A white toy puppy needs a black chest piece that also hides the body's centre seam at the front and behind the collar. The toy can't be painted.

Requirements:
- It lies on the finished body, whose double-curved surface is supplied. The chest's foremost point is 29 mm ahead of the shoulder axis.
- The neck axis passes 8 mm ahead of the shoulder axis and 25 mm above it, and leans 28° forward. Measured along it from that point, the body has a flat at −1.2 mm, which falls away by 1.2° to either side of the seam, with a collar seat 33.2 mm across standing on it.
- The collar, 52.4 mm across, comes down to 0 and covers whatever lies beneath.
- Each front leg turns against a raised ring, 43 mm across, on the shoulder axis; leave it free.
- Elsewhere, stand no more than 2 mm off the body.
- It is put on along the neck axis before the collar, and must survive picking fingers and 0.8 m drops.
- 100,000 a year.

Black has to come from the material, so the bib is a separate injection moulding in black ABS, glued to the body.

It copies the body's surface with a 0.2 mm glue line and stands 1.35 mm proud, which makes it 1.15 mm thick. On the flat under the collar it fills the room that is free, 1.2 mm at the seam and 1.7 mm at the sides, with a 35.2 mm hole round the collar seat. Only 0.04 mm is left beneath it there, so the glue must stay off the flat. The collar then covers its upper edge, where a finger would start to peel it.

The side edges are cut back to a 45.5 mm circle round each shoulder, about 1 mm clear of the ring. A tongue nearly 21 mm wide runs down the back and covers the seam there.

The bib is moulded along the neck axis, the direction in which it is fitted. The outer edges of the chest and of the band under the collar fan out from a point on that axis, so they release from the mould. The sides of the tongue, of the slits and of the hole are up to 2.5 mm high and would scrape along the mould if they were parallel to that axis, so they have 1.2° of draft the same way.

Four upright slits at 3 mm pitch decorate the chest, 1.3 mm wide at the top and, with their draft, 1.6 mm at the foot. They lie 1.5 and 4.5 mm on either side of the middle, because a slit in the middle would lie right over the body's seam and bare nearly 7 mm of it. A black bar covers the seam there, 1.7 mm wide at the top and 1.4 mm at the foot.

The model, in CadQuery:

```python
"""Bib, in the neck's axes: the origin is the brief's point on the neck axis, z runs up that axis, x to the dog's left.

SHOULDER, NECK_AT, BODY and BIB are given in the body's axes: y toward the tail, z up from the floor, with the shoulder axis at y = 2, z = 80.
"""

import math
import cadquery as cq

DRAFT = 1.2  # shells, degrees
LIP = 1.2  # height of the tongue along the seam of the body's shells
TRIM, TRIM_GAP = 1.35, 0.2  # how far the bib stands out, and its glue line
SHOULDER = (2, 80)
NECK_AT = (-6, 105)
COLLAR_TILT = 28
BODY = [(y, z0, z1, w, w, n, n) for y, z0, z1, w, n in [
    (-27, 77, 83, 3, 2.5), (-27, 65, 95, 23, 2.5), (-19, 53, 105, 35, 2.7), (-1, 45, 112, 31, 2.8), (17, 43, 119, 29, 2.6), (34, 45, 109, 28, 2.6),
    (50, 47, 106, 27, 2.6), (70, 45, 109, 29, 2.7), (93, 44, 111, 30, 2.8), (113, 50, 108, 28, 2.7), (123, 66, 98, 15, 2.5), (123, 79, 85, 3, 2.5)]]
SHOULDER_RING = (43, 32.5)
DECK = -1.2
MOUND = (25, 18, 14)  # radius at the deck, flare, depth
COLLAR_SEAT = (30, 33.2, 3, 0.6)  # bore, outside, top, barb
BIB = [(0, -27, 78.5), (7, -27, 79), (11, -27, 80.5), (14, -26.5, 85), (18, -24, 92.5), (26, -18, 96), (30, -14, 92.5), (29, 1, 99), (25, -2, 103), (0, -6, 105)]
BIB_BARS = (3, 1.3, 82, 88.7)  # pitch, width, from and to above the floor
BIB_BAND = (27.2, -4.2)  # radius and depth of the band under the collar
BIB_FOCUS = -36  # its edges point at this spot of the neck's axis
BIB_TONGUE = (21, 37, 5)  # down the back: width, reach from the neck's axis, corners


def slope(degrees):
    return math.tan(math.radians(degrees))


ON_NECK = cq.Location((0, *NECK_AT), (1, 0, 0), COLLAR_TILT)


def facets(low, high):
    """The solid between two polygons."""
    sides = [(low[k - 1], low[k], high[k], high[k - 1]) for k in range(len(low))]
    faces = [cq.Face.makeFromWires(cq.Wire.makePolygon(corners, close=True)) for corners in (low, high, *sides)]
    return cq.Solid.makeSolid(cq.Shell.makeShell(faces)).fix()


def rays(points, focus, distance):
    """Where the lines from focus through points meet a plane across the neck's axis."""
    return [focus + (p - focus) * (distance / (p - focus).z) for p in points]


def running(lengths):
    """The distance covered before each length and after the last."""
    run = [0]
    for length in lengths:
        run.append(run[-1] + length)
    return run


def stretch(run, here):
    """The number of the stretch of the run in which here lies."""
    return min(sum(r <= here for r in run) - 1, len(run) - 2)


def steered(rows, sections):
    """Sections at even steps along the smooth curves that the rows steer."""
    spans, fine = len(rows) - 3, []
    knots = [0] * 3 + list(range(spans + 1)) + [spans] * 3
    for step in range(401):
        u = spans * step / 400
        first = min(int(u), spans - 1)
        blend = rows[first:first + 4]
        for level in (1, 2, 3):
            shares = [(u - knots[first + k + level]) / (knots[first + k + 4] - knots[first + k + level]) for k in range(4 - level)]
            blend = [[p + (q - p) * share for p, q in zip(a, b)] for share, a, b in zip(shares, blend, blend[1:])]
        fine.append(blend[0])
    run = running(math.hypot(b[0] - a[0], max(abs(q - p) for p, q in zip(a[1:5], b[1:5]))) for a, b in zip(fine, fine[1:]))
    for k in range(sections):
        here = run[-1] * k / (sections - 1)
        i = stretch(run, here)
        rate = [q - p for p, q in zip(fine[i], fine[i + 1])]
        yield [p + r * (here - run[i]) / (run[i + 1] - run[i]) for p, r in zip(fine[i], rate)], rate


def shrunk(row, rate, inset):
    """The section that lies inset under the skin."""
    normals = [cq.Vector(-out * r, rate[0]).normalized() for out, r in zip((-1, 1, 1, 1), rate[1:5])]
    along = inset * sum(n.x for n in normals) / 4
    across = [(inset - along * n.x) / max(n.y, 0.3) for n in normals]
    return [row[0] - along, row[1] + across[0], row[2] - across[1], row[3] - across[2], row[4] - across[3], *row[5:]]


def arch(row, along, lean):
    """The left side of a section, drafted from the seam by along and lean, and carried on past the seam."""
    t, a0, a1 = row[:3]
    reach, power = row[4], row[6]
    wide = (a1 - a0) / 2
    fine = []
    for k in range(401):
        c = math.cos(k * math.pi / 400)
        r = math.sin(k * math.pi / 400) ** (2 / power) if 0 < k < 400 else 0
        fine.append(cq.Vector((wide - lean * reach * r) * math.copysign(abs(c) ** (2 / power), c), reach * r))
    run = running((b - a).Length for a, b in zip(fine, fine[1:]))
    step = run[-1] / 12
    spots = [(stretch(run, step * k), step * k) for k in range(1, 12)]
    points = [fine[0], *(fine[i] + (fine[i + 1] - fine[i]) * ((s - run[i]) / (run[i + 1] - run[i])) for i, s in spots), fine[-1]]
    down = max(step, LIP + 0.4)
    points = [cq.Vector(wide + lean * down, -down), *points, cq.Vector(-wide - lean * down, -down)]
    ways = [cq.Vector(way, -along * way, -lean) * step for way in (1, -1)]
    return cq.Edge.makeSpline(
        [cq.Vector(p.y, t - along * p.y, a0 + wide + p.x) for p in points],
        tangents=ways,
        parameters=list(range(len(points))),
        scale=False,
    )


def skin(rows, inset, sections):
    """The left half, and a little more, of the smooth solid that the rows steer, inset under its surface."""
    wires = []
    for row, rate in steered(rows, sections):
        outward = cq.Vector((rate[1] - rate[2]) / 2, rate[0]).normalized()
        edge = arch(shrunk(row, rate, inset), slope(DRAFT) * outward.x, slope(DRAFT) * outward.y)
        wires.append(cq.Wire.assembleEdges([edge, cq.Edge.makeLine(edge.endPoint(), edge.startPoint())]))
    return cq.Solid.makeLoft(wires)


def bib_skin(inset):
    """The left half of the chest with the mound on which the collar sits, in the neck's axes."""
    radius, flare, deep = MOUND
    mound = cq.Solid.makeCone(
        radius - inset + (deep + inset) * slope(flare),
        radius - inset - 3 * slope(flare),
        deep + inset + 3,
        cq.Vector(0, 0, DECK - deep - inset),
    )
    return (
        cq.Workplane(obj=skin(BODY, inset, 36).moved(ON_NECK.inverse))
        .union(mound)
        .cut(cq.Workplane("YZ").rect(400, 400).extrude(-200))
    )


def bib_armhole():
    post = cq.Workplane("YZ", origin=(0, *SHOULDER)).circle((SHOULDER_RING[0] + 2.5) / 2).extrude(50)
    return post.val().moved(ON_NECK.inverse)


def on_neck(points):
    return [cq.Vector(*(ON_NECK.inverse * cq.Location(p)).toTuple()[0]) for p in points]


focus, (pitch, wide, low, high) = cq.Vector(0, 0, BIB_FOCUS), BIB_BARS
outline = on_neck([(-1, *BIB[0][1:]), *BIB[1:-1], (-1, *BIB[-1][1:])])
flare = BIB_BAND[0] / (BIB_BAND[1] - BIB_FOCUS)
band = cq.Solid.makeCone(8 * flare, (6 - BIB_FOCUS) * flare, 6 - BIB_FOCUS - 8, cq.Vector(0, 0, BIB_FOCUS + 8))
tongue = (
    cq.Workplane("XY", origin=(0, BIB_TONGUE[1] / 2, 1))
    .sketch()
    .rect(BIB_TONGUE[0], BIB_TONGUE[1])
    .vertices()
    .fillet(BIB_TONGUE[2])
    .finalize()
    .extrude(-22, taper=DRAFT)
)
cover = cq.Workplane(obj=facets(*(rays(outline, focus, far) for far in (6, 45)))).union(band).union(tongue)

deck = (
    cq.Workplane("XY")
    .box(200, 300, 100, centered=(True, True, False))
    .rotate((0, 0, 0), (0, 1, 0), DRAFT)
    .translate((0, 0, DECK + 0.04))
)
seat = (COLLAR_SEAT[1] + 2) / 2
collar = cq.Solid.makeCone(seat + 4 * slope(DRAFT), seat, 4, cq.Vector(0, 0, -3))

foot, top = on_neck([(0, BIB[0][1] - TRIM, z) for z in (low, high)])
deep = top.z + 25
grow = 2 * deep * slope(DRAFT)
bars = (
    cq.Workplane("XY", origin=(0, (foot.y - 20) / 2, -25))
    .pushPoints([(pitch / 2, 0), (1.5 * pitch, 0)])  # a bar between them covers the seam
    .rect(wide + grow, -20 - foot.y + grow)
    .extrude(deep, taper=DRAFT)
)

bib = (
    bib_skin(-TRIM)
    .intersect(cover)
    .cut(bib_skin(-TRIM_GAP).cut(deck))
    .cut(cq.Workplane("XY").rect(400, 400).extrude(200))
    .cut(collar)
    .cut(bib_armhole())
    .cut(bars)
    .mirror("YZ", union=True)
)

result = bib
```
